A robot leg swings about this upright shaft, 60° each way. Heights are from the joint's middle. Two ball bearings, 15 × 28 × 7, sit in the frame at z = -25 to -18 and z = 18 to 25. Between them the hip fills z = -18 to 16.8 with a 16 mm bore, and a 0.2 mm shim lies under the upper bearing. The shaft is dropped in from above, through the hip, once the hip stands in place. The hip's gear is bolted to the hip, and its teeth push sideways with up to 0.9 kN at z = -11. The leg's load tilts the joint with 35 N m. A set screw in the hip meets the shaft at z = 9. Above the bearing, an angle sensor needs a 4 × 3 mm disc magnet whose top is at z = 44, reached through a 10 mm hole. Eight a year.

The shaft has to go in from the top, so its diameters are stepped: 15 mm at the lower journal, 16 mm in the hip, then a 19 mm collar. The lower journal passes the hip's bore with 1 mm to spare, so its ground surface is not scraped. The 1 mm collar rests on the hip and carries the shim and upper bearing.

I turn it from C45 and grind the journals. The lower is a light press fit; the upper slides, so the lid with its bearing can be lifted off. No grinding wheel leaves a sharp corner where the upper journal meets the collar, and the shim would ride up on the radius. So the journal has a relief groove there, 1 mm wide and 0.2 mm deep.

The tilt puts 35 / 0.043 = 0.8 kN on each bearing, and the teeth add 0.7 kN at the lower one, whose middle is 4 mm from the step where the hip takes hold. A 10 mm bore from below, 45 mm deep, leaves a section modulus of 266 mm³, so bending is only 23 MPa. At the relief groove, 1.0 kN on a lever of 3.7 mm and a modulus of 238 mm³ make 16 MPa. The bore saves about 28 g.

A shallow flat at z = 9 takes the set screw. The 8 mm nose ends at z = 42, with a seat 1 mm deep for the magnet.

CAD program (CadQuery, mm):

```python
"""Swing shaft. z is up, from the joint's middle."""

from math import radians, tan
import cadquery as cq

LEAD = 0.3  # lead-in on seats, spigots and shaft ends
K5 = 0.006  # on a journal that carries a bearing's inner ring
G6 = 0.01  # off a journal that slides through its bearings and hubs
SHIM_T = 0.2
BEARINGS = {"688": (8, 16, 5), "708": (8, 22, 7), "71900": (10, 22, 6), "6000": (10, 26, 8), "6902": (15, 28, 7), "6202": (15, 35, 11), "6805": (25, 37, 7),
            "6806": (30, 42, 7)}

SHAFT_FLAT = 0.5
CENTRE_D = 2.5
JOINT_D, _, JOINT_BEARING_W = BEARINGS["6902"]
SHOULDER_D = 19
NOSE_D = 8
NOSE_H = 15
MAGNET_D = 4
MAGNET_SINK = 1
CORNER_Z = 27
CORNER_GAP = 18
SWING_SEAT_D, SWING_COLLAR_Z = 16, (CORNER_GAP - SHIM_T - 1, CORNER_GAP - SHIM_T)  # the lower journal passes the hip's bore with 1 mm to spare
SWING_SET_Z = 9
RELIEF_W, RELIEF_DEPTH = 1, 0.2  # groove at the collar, where the grinding wheel runs out; keeps the shim off a radius
SWING_CENTRE_D, SWING_CENTRE_DEPTH = 10, 45
SWING_FLAT_L = 7

start, top = -CORNER_GAP - JOINT_BEARING_W, CORNER_Z + NOSE_H
lower_end, upper_end = 0.5 - CORNER_GAP, CORNER_GAP + JOINT_BEARING_W
collar_low, collar_high = SWING_COLLAR_Z
lower_r = (JOINT_D + K5) / 2
seat_r = (SWING_SEAT_D - G6) / 2
collar_r = SHOULDER_D / 2
upper_r = (JOINT_D - G6) / 2
relief_r = upper_r - RELIEF_DEPTH
nose_r = NOSE_D / 2

# (r, z) along the stepped contour, with a lead-in on each corner that stands out
SWING_SHAFT = [
    (0, start),
    (lower_r - LEAD, start), (lower_r, start + LEAD), (lower_r, lower_end),
    (seat_r - LEAD, lower_end), (seat_r, lower_end + LEAD), (seat_r, collar_low),
    (collar_r - LEAD, collar_low), (collar_r, collar_low + LEAD),
    (collar_r, collar_high - LEAD), (collar_r - LEAD, collar_high),
    (relief_r, collar_high), (relief_r, collar_high + RELIEF_W),
    (upper_r, collar_high + RELIEF_W), (upper_r, upper_end - LEAD), (upper_r - LEAD, upper_end),
    (nose_r, upper_end), (nose_r, top - LEAD), (nose_r - LEAD, top),
    (0, top),
]

shaft = cq.Workplane("XZ").polyline(SWING_SHAFT).close().revolve(360, (0, 0), (0, 1))

# Magnet seat: shallow, so that the steel takes little of the field, with the shaft's centre hole under it.
shaft = shaft.cut(cq.Workplane("XY", origin=(0, 0, top)).circle((MAGNET_D + 0.1) / 2).extrude(-MAGNET_SINK))
centre_h = CENTRE_D / 2 / tan(radians(30))
centre_hole = (
    cq.Workplane("XZ", origin=(0, 0, top - MAGNET_SINK))
    .polyline([(0, -centre_h), (CENTRE_D / 2, 0), (0, 0)])
    .close()
    .revolve(360, (0, 0), (0, 1))
)
shaft = shaft.cut(centre_hole)

shaft = shaft.cut(cq.Workplane("XY", origin=(0, 0, start)).circle(SWING_CENTRE_D / 2).extrude(SWING_CENTRE_DEPTH))

flat = (
    cq.Workplane("XY")
    .box(2, SWING_SEAT_D, SWING_FLAT_L, centered=(False, True, True))
    .translate((SWING_SEAT_D / 2 - SHAFT_FLAT, 0, SWING_SET_Z))
)
shaft = shaft.cut(flat)

result = shaft
```
